A lift motor hangs under a pod, and its propeller has to run clear below it. We need the piece between motor and propeller, four per aircraft, 240 a year.

Datum: motor axis, and the motor's end face, which is 10 mm below the pod.
- **Motor:** spigot 9.9 mm diameter, 3 mm high; four M3 threads, 7.5 mm deep, on a 20 mm circle.
- **Propeller:** 12 mm thick hub with a 10 mm bore and four holes on the same circle. Its near face must be at least 30 mm below the pod.
- **Screws:** M3 x 45, through a 3 mm clamping disc, the hub and this piece.

It turns at up to 6,300 rpm, so both ends must run true. It passes on 4.5 N·m, and 154 N of thrust that presses it toward the motor. Rain and -20 to 45 °C.

Running true at 6,300 rpm decides the process: the piece is turned from 6061 bar. The four screw holes are drilled in a jig.

The screws set the height. Of 45 mm, the disc and hub take 15. With 23 mm here, 7 mm enters the motor's 7.5 mm thread. The hub then sits 33 mm below the pod.

A 9.92 mm recess centres the piece on the motor's spigot. At the other end a 9.98 mm pilot enters the propeller's bore by 6 mm, with a 0.5 mm chamfer to start it. The recess is 16 mm deep.

A 10 mm recess and a 9.9 mm pilot would be too loose to run true. Each would have 0.1 mm of play, so the propeller could sit 0.1 mm off the motor's axis. Recess and pilot are therefore held to their sizes within ±0.01 mm, and their axes must lie within 0.01 mm of each other. With the motor's spigot and the propeller's bore to size, that leaves 0.015 + 0.015 + 0.01 = 0.04 mm at most.

The body is 27 mm across. That leaves 1.8 mm of metal outside the 3.4 mm screw holes. The torque is 4.5 N·m / 10 mm = 450 N over four screws, about 110 N each, which their clamping carries by friction.

The model, in FreeCAD:

```python
"""Propeller spacer. z = 0 is the motor's end face, and z points down, to the propeller. A recess centres it on the motor's spigot, and a pilot centres the propeller on it."""

import math
import FreeCAD as App
import Part
from FreeCAD import Vector

PROP_PCD = 20
SPACER = (27, 23)
RECESS_D, PILOT_D = 9.92, 9.98  # each within 0.01, and their axes within 0.01 of each other
PILOT_L = 6
SPACER_RECESS = 16
PROP_HOLE = 3.4


def circle_of(d, count=4, start=45):
    return [(d / 2 * math.cos(a), d / 2 * math.sin(a)) for k in range(count) for a in [math.radians(start + 360 * k / count)]]


def round_bar(x, y, d, low, high):
    return Part.makeCylinder(d / 2, high - low, Vector(x, y, low))


top = SPACER[1] + PILOT_L
spacer = round_bar(0, 0, SPACER[0], 0, SPACER[1])
spacer = spacer.fuse(round_bar(0, 0, PILOT_D, 0, top)).removeSplitter()
spacer = spacer.makeChamfer(0.5, [e for e in spacer.Edges if e.CenterOfMass.z > top - 0.01])
spacer = spacer.cut([round_bar(0, 0, RECESS_D, 0, SPACER_RECESS)] + [round_bar(x, y, PROP_HOLE, 0, SPACER[1]) for x, y in circle_of(PROP_PCD)])

result = spacer
Part.show(result)
```
